One end of a welded hydraulic oil tank has to be closed, and the pump draws its oil through it. The tank's body is a U-shaped trough, 324 mm wide inside, with a 3 mm floor and 3 mm inside radii. Its walls end 275 mm above its underside, where a flat rim is welded on. A shut-off valve outside and a strainer inside, 64 mm in diameter, each screw into a round G3/4 boss, 42 mm in diameter, welded to either face of this part on one common axis. That axis lies 35 mm to the front of the tank's middle. Oil stands between 176 and 214 mm above the underside, without pressure. Sixty tanks are built each year.

The oil presses with less than 2 kPa at the floor, so this end only has to be tight and to weld well to the trough. It is a flat laser-cut plate of S235, 3 mm thick like the trough, so that both sides of the seam heat alike.

The plate fits inside the trough: 324 mm wide, from the floor up to the rim, with its lower corners rounded to 3 mm to follow the bends.

The suction hole is 55 mm above the underside. The strainer then hangs 20 mm above the floor, out of the settled dirt, and its top stays 89 mm below the lowest oil level, so that it draws no air.

The hole is 28 mm wide. It clears the 26.4 mm thread of the bosses and still leaves a 7 mm ring of plate behind each.

The model, in CadQuery:

```python
"""Tank suction end."""

import cadquery as cq

MOTOR_Y = 450
TANK_Y = 485
TANK_W = 330
TANK_H = 275
TANK_T = 3
SUCTION_AT = (MOTOR_Y - TANK_Y, 55)
TANK_HOLE = 28

port = SUCTION_AT

half = TANK_W / 2 - TANK_T
result = (
    cq.Workplane("YZ")
    .moveTo(-half, TANK_H)
    .lineTo(-half, 2 * TANK_T)
    .radiusArc((-half + TANK_T, TANK_T), -TANK_T)
    .lineTo(half - TANK_T, TANK_T)
    .radiusArc((half, 2 * TANK_T), -TANK_T)
    .lineTo(half, TANK_H)
    .close()
    .extrude(TANK_T / 2, both=True)
    .cut(
        cq.Workplane("YZ")
        .center(*port)
        .circle(TANK_HOLE / 2)
        .extrude(TANK_T / 2, both=True)
    )
)
```
